On a crop-spraying drone, a satellite receiver with a built-in compass has to stand clear of the batteries and their magnetic fields. Make the upright that carries it: it is bonded into two facing blind sockets on one vertical axis, each 6.2 mm in bore and 16 mm deep, whose floors are 171 mm apart, and a 3 mm lead is tied along its outside. The receiver and its seat weigh about 45 g and push sideways with up to 5 N, 164 mm above the lower socket's mouth, when the aircraft lands hard; we use 150 a year, outdoors in chemical mist.

A compass rules out steel, so this is aluminium: 6 mm tube with a 1 mm wall in 7075-T6, sawn to 171 mm and anodised. It reaches both socket floors, so the length sets the receiver's height without a gauge. The 0.1 mm left round it in each socket is for the adhesive.

At the lower socket's mouth the load makes 5 × 164 = 820 N mm. The tube's section modulus is 17 mm³, so the stress is 48 MPa, about a tenth of what 7075-T6 bears.

A solid 6 mm rod would be only a quarter stronger in bending for 80% more mass, high above the aircraft. The tube needs no holes, because the lead is tied outside. The saw cut is the only shaping.

CAD program (OpenSCAD, mm):

```openscad
// Mast.

$fn = 96;

DECK_Z = 420;
DECK_GAP = 40;
SHEET = 2;
ROOF_Z = DECK_Z + DECK_GAP + SHEET;
MAST_D = 6;
MAST_WALL = 1;
MAST_SEAT = 16;
MAST_FOOT_H = 22;
ANTENNA_Z = 643;
ANTENNA_SEAT_T = 2;
MAST_Z = ROOF_Z + MAST_FOOT_H - MAST_SEAT;
MAST_L = ANTENNA_Z - 2 * ANTENNA_SEAT_T - MAST_Z;

module mast() {
    linear_extrude(MAST_L)
        difference() {
            circle(MAST_D / 2);
            circle(MAST_D / 2 - MAST_WALL);
        }
}

mast();
```
